- What it does: dresses the left side, seen from the front, of a model spider's head with a pointed blade that sweeps from beside the jaw up along the head to the rear. Handling is its only load.
- Datum: the rear one of two pins, where it leaves the head's upright side wall. The other is 16 mm ahead at the same height. Both stand square to the wall, have 4.98 mm shanks and reach 8 mm out. Their beads must spring out at the end.
- Behind the datum, from 4 mm on, a side panel stands 8 mm out from the wall, and the blade must pass outside it.
- Another fairing lies below. Its top is 5.8 mm under the datum's level abreast of the rear pin, and 12 mm under it 44 mm further forward.
- Needed: one a year.

The pins sit close to the wall, while the blade has to pass outside the side panel. So the piece has two parts: a bar on the wall, and a blade held off it by a rib.

The bar is 7.4 mm high and 7.8 mm thick, with two 4.9 mm holes 16 mm apart. Both ends of each hole are recessed, for the collar and the beads. Two pins keep the long blade from turning. A rib, 7.8 mm thick and with a pin hole through it from front to rear, fills the space under the blade beside the middle of the bar, and a short bridge joins it to the bar.

The blade is 2 mm thick and 90 mm long. Its point is 43 mm ahead of the rear pin and its tail rises about 27 mm above it. The lower edge slopes down toward the front, as the fairing below does, and stays above it. Resin printing makes the curved blade, rib and bar in one piece, without tooling.

CAD program (build123d, mm):

```python
"""Shoulder left. The front is toward -y, and z is up. It is drawn as the right one and then mirrored;
in the result the datum, where the rear pin leaves the wall, lies at (-43.9, -24, 48)."""

import functools
from collections import namedtuple
from build123d import *

PITCH = 8
BEAM_W, BEAM_T = 7.4, 7.8
GAP = 0.1  # each piece stays this far inside its module
HOLE = 4.9
RECESS, RECESS_DEPTH, LEAD_IN = 5.8, 0.7, 0.3  # the recess has a sloping floor, which leads a pin in
CATCH = 3.0  # from the middle of a side hole to the wall behind which a pin's beads spring out
AXLE = 4.8
AXLE_ARM = 1.8
AXLE_GRIP, CROSS_FLARE = 0.08, 0.3
CROSS_GRIP = {"cross": AXLE_GRIP, "gear cross": AXLE_GRIP, "light cross": 0.05}  # thin rings bear less
WALL = 1.2
MARK_DEPTH = 0.4
X, Y, Z = Vector(1, 0, 0), Vector(0, 1, 0), Vector(0, 0, 1)
LOW = (Align.CENTER, Align.CENTER, Align.MIN)
Bore = namedtuple("Bore", "kind plane")


def hole(kind, x, y, z=0, mouth=Z, across=None):
    across = across or (X if abs(mouth.Z) > 0.9 else Z)
    return Bore(kind, Plane((x * PITCH, y * PITCH, z * PITCH), x_dir=across, z_dir=mouth))


def cross_section(grow):
    with BuildSketch() as section:
        Rectangle(2 * AXLE, AXLE_ARM + grow)
        Rectangle(AXLE_ARM + grow, 2 * AXLE)
        Circle((AXLE + grow) / 2, mode=Mode.INTERSECT)
    return section.sketch


@functools.cache
def hole_shape(kind):
    floor = BEAM_T / 2 - RECESS_DEPTH
    mouth = [(HOLE / 2, floor - LEAD_IN), (RECESS / 2, floor), (RECESS / 2, PITCH / 2), (0, PITCH / 2)]
    far_end = {"pin": [(r, -z) for r, z in mouth[::-1]], "side": [(0, -CATCH - GAP), (HOLE / 2, -CATCH - GAP)]}
    with BuildPart() as tool:
        if kind in far_end:
            with BuildSketch(Plane.XZ):
                Polygon(*far_end[kind], *mouth, align=None)
            revolve(axis=Axis.Z)
        elif kind == "socket":
            extrude(cross_section(-AXLE_GRIP).moved(Pos(0, 0, -PITCH / 2)), amount=PITCH)
        else:
            extrude(cross_section(-CROSS_GRIP[kind]), amount=PITCH / 2, both=True)
        for side in (-1, 1) if kind == "gear cross" else ():
            throat, mouth = cross_section(-2 * GAP), cross_section(2 * CROSS_FLARE)
            loft([throat.moved(Pos(0, 0, side * (PITCH / 2 - 2 * CROSS_FLARE))).face(), mouth.moved(Pos(0, 0, side * PITCH / 2)).face()], ruled=True)
    return tool.part.solid()


def bores(holes):
    return [hole_shape(h.kind).moved(h.plane.location) for h in holes]


BLADE_T = 2
VENT = (8, 2)
SHOULDER_STATIONS = [(24, (53.5, 76), (59, 66), (61.5, 51)), (-10, (53, 62), (63.5, 55.5), (69, 43)),
                     (-36, (52.5, 60.5), (64.5, 55.5), (71, 42.5)), (-68, (52.5, 57), (64.5, 52.5), (71, 40))]
SHOULDER_TIP, SHOULDER_WAIST, SHOULDER_TOP, SHOULDER_TAIL = (-67, 41), (-55, 55), 62, [(10, 80), (23, 80), (23, 56), (-11, 44)]  # its outline in y and z
SHOULDER_TRIM = [(50, -42), (66, -58), (66, -68), (50, -68)]  # in x and y: it squares off the front edge
SHOULDER_PINS, SHOULDER_LEVEL, SHOULDER_VENT = (-5, -3), 6, (60, -30)
SHOULDER_HOLES = [*(hole("pin", 6, y, SHOULDER_LEVEL, mouth=X) for y in SHOULDER_PINS), hole("pin", 7.25, sum(SHOULDER_PINS) / 2, 6.25, mouth=Y)]


def blade(stations, thickness=BLADE_T):
    """A sheet lofted through the stations, thickened downward, with a round outer edge."""
    with BuildPart() as part:
        for y, *points in stations:
            face = [Vector(p) for p in points]
            back = [p + (b - a).normalized().cross(Z) * thickness for a, p, b in zip([face[0], *face], face, [*face[1:], face[-1]])]
            with BuildSketch(Plane.XZ.offset(-y)):
                with BuildLine():
                    for side in (face, back):
                        for k in range(0, len(side) - 1, 2):
                            ThreePointArc(*side[k:k + 3])
                    Line(face[0], back[0])
                    SagittaArc(face[-1], back[-1], thickness / 3)
                make_face()
        loft()
    return part.part


def beneath(stations, drop):
    """All that lies more than drop under a blade's face, down to z = 0."""
    with BuildPart() as part:
        for y, *points in stations:
            face = [Vector(p) - Y * drop for p in points]
            with BuildSketch(Plane.XZ.offset(-y)):
                with BuildLine():
                    for k in range(0, len(face) - 1, 2):
                        ThreePointArc(*face[k:k + 3])
                    Polyline(face[-1], (face[-1].X, 0), (face[0].X, 0), face[0])
                make_face()
        loft()
    return part.part


def vents(stations, places, angle):
    """Short grooves in a blade's face."""
    floor = beneath(stations, 2 * MARK_DEPTH)
    with BuildPart() as part:
        with BuildSketch(Plane.XY.offset(PITCH)):
            with Locations(*places):
                SlotOverall(*VENT, rotation=angle)
        extrude(amount=10 * PITCH)
        add(floor, mode=Mode.SUBTRACT)
    return part.part


def make_shoulder_right():
    """A pointed blade that rises along the head behind, a deep rib under it, and a bar that is pinned to the wall."""
    sheet, under, cuts = blade(SHOULDER_STATIONS), beneath(SHOULDER_STATIONS, BLADE_T), [*bores(SHOULDER_HOLES), vents(SHOULDER_STATIONS, [SHOULDER_VENT], 90)]
    first, last, rib = (h.plane.origin for h in SHOULDER_HOLES)
    with BuildPart() as web:
        with Locations((rib.X, rib.Y, first.Z - BEAM_W / 2 + WALL)):
            Box(4 * PITCH, BEAM_T, 3 * PITCH, align=LOW)
        add(under, mode=Mode.INTERSECT)
    with BuildPart() as part:
        add(sheet)
        with BuildSketch(Plane.YZ):
            with BuildLine():
                ThreePointArc(SHOULDER_TIP, SHOULDER_WAIST, (first.Y, SHOULDER_TOP))
                Polyline((first.Y, SHOULDER_TOP), *SHOULDER_TAIL, SHOULDER_TIP)
            make_face()
        extrude(amount=10 * PITCH, dir=X, mode=Mode.INTERSECT)
        with BuildSketch():
            Polygon(*SHOULDER_TRIM, align=None)
        extrude(amount=SHOULDER_TOP, dir=Z, mode=Mode.SUBTRACT)
        add(web.part)
        with BuildSketch(Plane.YZ.offset(first.X)):
            SlotCenterPoint((rib.Y, first.Z), (last.Y, last.Z), BEAM_W)
        extrude(amount=BEAM_T / 2, both=True)
        with Locations((first.X + PITCH / 2, rib.Y, first.Z)):
            Box(BLADE_T, BEAM_T - 2 * GAP, BEAM_W - 2 * WALL - 2 * GAP)
        add(cuts, mode=Mode.SUBTRACT)
    return part.part


right = make_shoulder_right()

with BuildPart() as part:
    mirror(right, about=Plane.YZ)

result = part.part
```
